- Lies between a clear lens and the frame of a card reader. It hides all but the display's picture and keeps the lens in place; the lens has no other fixing.
- Datum: middle of the reader's face, y up, mm.
- Frame recess: straight foot at y 19.4, 88.6 wide; 87.1 wide near the top; top edge an arc of R392.2 that peaks at y 71.7. Corners R6.5 at the top, R0.8 at the foot.
- Recess depth 1.2; the lens takes 1.0 and must end flush.
- Opening in the recess floor: 72 x 39, corners R4, centred at y 47. Its edge must not show.
- Picture to leave visible: at least 60 x 30.
- Indoors, wiped daily; dust must not get behind the lens.
- 20,000 a year at low cost.

Only 0.2 mm is left under the lens, and in it the part has to be opaque and hold the lens. Black polycarbonate film with adhesive on both sides does both jobs in one piece. Printing the lens would still leave the tape to be added.

The film is flat, so a steel-rule die cuts it and no mould is needed. Its outline follows the recess with 0.25 mm of play all round. The window is 69 x 36 mm, centred at y 47, so the film overhangs the frame's opening by 1.5 mm along every side and covers its edge. At the corners, R4 in the opening and R0.5 in the window, 0.7 mm of overhang is left, still more than the film can shift in its play. The narrowest web, above the window's upper corners, is still almost 5 mm wide. That makes a closed adhesive band round the display, which keeps dust out and is wide enough to cut and handle.

The model, in FreeCAD:

```python
"""Display border. Adhesive on both sides, it masks the lens and tapes it to the frame.

x and y start at the middle of the reader's face; z = 0 is the recess floor, 1.2 behind the face.
"""

import math

import FreeCAD as App
import Part
from FreeCAD import Vector

WIDTH = 100
LENGTH = 159
END_RADIUS, TOP_CORNER, SIDE_TAPER = 400, 11, 0.85
CUT_PLAY = 0.25
PANEL_INSET = (4.5, 7.8)
MASK_T = 0.2
BAR_Y, BAR_WIDTH = 17.4, 4
WINDOW, WINDOW_Y = (69, 36), 47
ARC_Y = LENGTH / 2 - END_RADIUS  # centre of the top edge's arc

side, end = PANEL_INSET[0] + CUT_PLAY, PANEL_INSET[1] + CUT_PLAY
bottom = BAR_Y + BAR_WIDTH / 2 + CUT_PLAY
top = LENGTH / 2 + 1


def half_width(y):
    """Half the film's width at y; it narrows towards the top."""
    return WIDTH / 2 + 0.3 - side - (y + LENGTH / 2 + 1) * math.tan(math.radians(SIDE_TAPER))


def upright_edges(shape):
    """The edges that run through the film's thickness."""
    return [e for e in shape.Edges if e.BoundBox.ZLength > MASK_T / 2]


# The film's outline, still without its window
outline = Part.makePolygon([
    Vector(-half_width(bottom), bottom, 0),
    Vector(half_width(bottom), bottom, 0),
    Vector(half_width(top), top, 0),
    Vector(-half_width(top), top, 0),
    Vector(-half_width(bottom), bottom, 0),
])
panel = Part.Face(outline).extrude(Vector(0, 0, MASK_T))
panel = panel.common(Part.makeCylinder(END_RADIUS - end, MASK_T, Vector(0, ARC_Y, 0)))
panel = panel.makeFillet(
    TOP_CORNER - side, [e for e in upright_edges(panel) if e.CenterOfMass.y > WINDOW_Y]
)
panel = panel.makeFillet(0.8, [e for e in upright_edges(panel) if e.CenterOfMass.y < WINDOW_Y])

window = Part.makeBox(
    WINDOW[0], WINDOW[1], MASK_T, Vector(-WINDOW[0] / 2, WINDOW_Y - WINDOW[1] / 2, 0)
)
window = window.makeFillet(0.5, upright_edges(window))

result = panel.cut(window)
Part.show(result)
```
